A double-acting air cylinder of 25 mm bore needs its rear end closed, fed with air and hung on a pin. Sizes are from the rear shoulder, plus toward the tube.

- Pin 8 mm at -12, in a bought bush 10 s7 outside and 15 long, between cheeks 16 apart.
- A bracket with a 22.1 to 22.5 hole and an M22x1.5 nut may go on the tail instead.
- G1/8 port at +7.5, at right angles to the pin, with a 15 mm fitting seat.
- Tube: bore 25 H9, end at +15, rolled into this cover permanently. O-ring 22x1.5.
- A bumper 22 mm outside lands at +22.7. A nut and stud, 15 mm over corners, reach 6.5 mm further.
- Blows 3 kN, pressure 10 bar, test 15 bar.
- Neighbouring cylinders at 45 mm pitch; low mass matters. 10,000 a year.

Aluminium 6061-T6 keeps the cover light. It is sawn from 30 mm square extrusion and turned from both ends, the eye is milled, port and pin bore are drilled in a jig, and the whole is anodised.

The tail is a 22 mm boss, 23 long, milled to 15.9 to enter the cheeks. Its round sides still carry M22x1.5 thread for the bracket. Through the pin hole about 124 mm² remain inside the thread's root, so a 3 kN blow gives 24 MPa.

A pocket 16 wide and 9 deep clears the nut by 0.5 mm round its corners and the stud by 2.5 mm. Air goes from the port to the axis and through a 6 mm drilling into this pocket. The port's thread stops 9 mm deep.

The spigot's 23.2 mm groove has a sloping flank for the rolled tube. The O-ring's groove is 22.6, for 20% squeeze.

The model, in OpenSCAD:

```openscad
// Rear cover.

$fn = 96;

EPS = 0.01;

BORE = 25;
PIVOT_ROOM = 12;  // ISO 6432 L: pivot to rear shoulder, for the cheeks of a clevis
EDGE = 0.3;  // broken edges
DRILL_POINT = 118;
// square, with turned corners; a flat holds the seat of 15 that G1/8 asks
HEAD_AF = 30;
HEAD_D = 33.6;
HEAD_L = 15;
BOSS_D = 22;
BOSS_CHAMFER = 1;
PORT_D = 9.73;
PORT_CORE = 8.8;
PORT_Z = HEAD_L / 2;
PORT_MOUTH = 10.2;
PORT_THREAD_L = 9;
DIMPLE_D = 3;
DIMPLE_DEPTH = 1;
SPIGOT_D = BORE - 0.05;
SPIGOT_L = 7.7;
SPIGOT_LEAD = 0.6;
// the groove that the tube is rolled into
CRIMP_D = 23.2;
CRIMP_L = 2.3;
CRIMP_SLOPE = 1.2;
ORING_GROOVE_D = 22.6;
ORING_GROOVE_W = 2;
ORING_LAND = 1;
POCKET_D = 16;  // room for the nut and stud
COVER_L = HEAD_L + SPIGOT_L;
ORING_GROOVE_Z = HEAD_L + CRIMP_L + CRIMP_SLOPE + ORING_LAND;
TAIL_L = PIVOT_ROOM + 11;
EYE_W = 15.9;  // ISO 6432 EW: 16 d13
BUSH_D = 10;
REAR_POCKET_L = 9;
AIRWAY_D = 6;

// Solid of revolution from (diameter, z) points.
module revolved(points) {
    rotate_extrude()
        polygon([for (p = points) [p[0] / 2, p[1]]]);
}

function point_length(d) = d / 2 / tan(DRILL_POINT / 2);

// Blind hole that goes down from z = 0.
module drilled(d, depth) {
    revolved([[0, EPS], [d, EPS], [d, -depth], [0, -depth - point_length(d)]]);
}

// Flat-bottomed hole that goes down from z = 0, with a 90 degree countersink.
module countersunk(d, mouth_d, depth) {
    revolved([[0, EPS], [mouth_d + 2 * EPS, EPS], [d, -(mouth_d - d) / 2], [d, -depth], [0, -depth]]);
}

// Cutter for a groove down to diameter d.
module ring_groove(d, z, width) {
    revolved([[d, z], [HEAD_D, z], [HEAD_D, z + width], [d, z + width]]);
}

function boss_outline(length) = [
    [BOSS_D - 2 * BOSS_CHAMFER, -length], [BOSS_D, -length + BOSS_CHAMFER],
    [BOSS_D, 0], [HEAD_D - 2 * EDGE, 0], [HEAD_D, EDGE]
];

SPIGOT_OUTLINE = [
    [HEAD_D, HEAD_L - EDGE], [HEAD_D - 2 * EDGE, HEAD_L],
    [CRIMP_D, HEAD_L], [CRIMP_D, HEAD_L + CRIMP_L],
    [SPIGOT_D, HEAD_L + CRIMP_L + CRIMP_SLOPE],
    [SPIGOT_D, COVER_L - SPIGOT_LEAD], [SPIGOT_D - SPIGOT_LEAD, COVER_L]
];

// Boss, head with four flats, spigot, pocket, port and index dimple.
module cover_body(boss_l, thread_l, pocket_l) {
    difference() {
        intersection() {
            revolved(concat([[0, -boss_l]], boss_outline(boss_l), SPIGOT_OUTLINE, [[0, COVER_L]]));
            cube([HEAD_AF, HEAD_AF, 2 * (COVER_L + boss_l)], center = true);
        }
        ring_groove(ORING_GROOVE_D, ORING_GROOVE_Z, ORING_GROOVE_W);
        translate([0, 0, COVER_L])
            countersunk(POCKET_D, POCKET_D + 2 * EDGE, pocket_l);
        // port
        translate([HEAD_AF / 2, 0, PORT_Z])
            rotate([0, 90, 0]) {
                countersunk(PORT_D, PORT_MOUTH, thread_l);
                drilled(PORT_CORE, HEAD_AF / 2);
            }
        // dimple
        translate([0, HEAD_AF / 2, PORT_Z])
            rotate([-90, 0, 0])
                drilled(DIMPLE_D, DIMPLE_DEPTH);
    }
}

difference() {
    cover_body(TAIL_L, PORT_THREAD_L, REAR_POCKET_L);

    // airway from the pocket to the port
    translate([0, 0, COVER_L])
        drilled(AIRWAY_D, COVER_L - PORT_Z);

    // flats of the eye
    for (side = [0, 1])
        mirror([0, side, 0])
            translate([-HEAD_AF / 2, EYE_W / 2, -TAIL_L - EPS])
                cube([HEAD_AF, (HEAD_AF - EYE_W) / 2, TAIL_L + EPS]);

    // pivot bore
    translate([0, EYE_W / 2, -PIVOT_ROOM])
        rotate([-90, 0, 0])
            countersunk(BUSH_D, BUSH_D + 2 * EDGE, EYE_W + EPS);
}
```
